A drone's flight controller, 85 g, needs a firm seat above the power board, because its motion sensors must feel the airframe and not a wobbling bracket. Its damping pad has a foot of 48 x 42 mm and is stuck down at the centre, while its case, 80 mm along x and 46 along y, overhangs 3 mm higher. Four M3 threaded spacers at x ±20, y ±34 rise 15 mm from the board, whose tall power plugs begin 47 mm from the centre along y; 80 pieces are needed a year, and shocks reach 10 g.

A flat plate on the four spacers is all that the job needs, so I laser-cut it from 2 mm 6061 and anodise it. At 10 g the controller weighs 8.3 N, which bends the plate by about 0.02 mm over the 68 mm between spacers. That is firm enough for the sensors.

Along y it is 80 mm long: 6 mm of plate beyond the screws' centres, and 7 mm short of the tall plugs at each end. Across, 52 mm takes the pad's 48 mm foot with 2 mm to spare on either side. The screws sit 11 mm outside the controller's case, so a key reaches them with the controller stuck in place, and both come out together to free the board below. There is a 22 mm hole in the middle.

The model, in CadQuery:

```python
"""Controller shelf."""

import cadquery as cq

BOARD_POSTS = [(x, y) for x in (-20, 20) for y in (-34, 34)]
SHELF_T = 2

result = (
    cq.Workplane("XY")
    .rect(52, 80)
    .extrude(SHELF_T)
    .edges("|Z")
    .fillet(6)
    .cut(cq.Workplane("XY").pushPoints(BOARD_POSTS).circle(3.4 / 2).extrude(SHELF_T))
    .cut(cq.Workplane("XY").circle(22 / 2).extrude(SHELF_T))
)
```
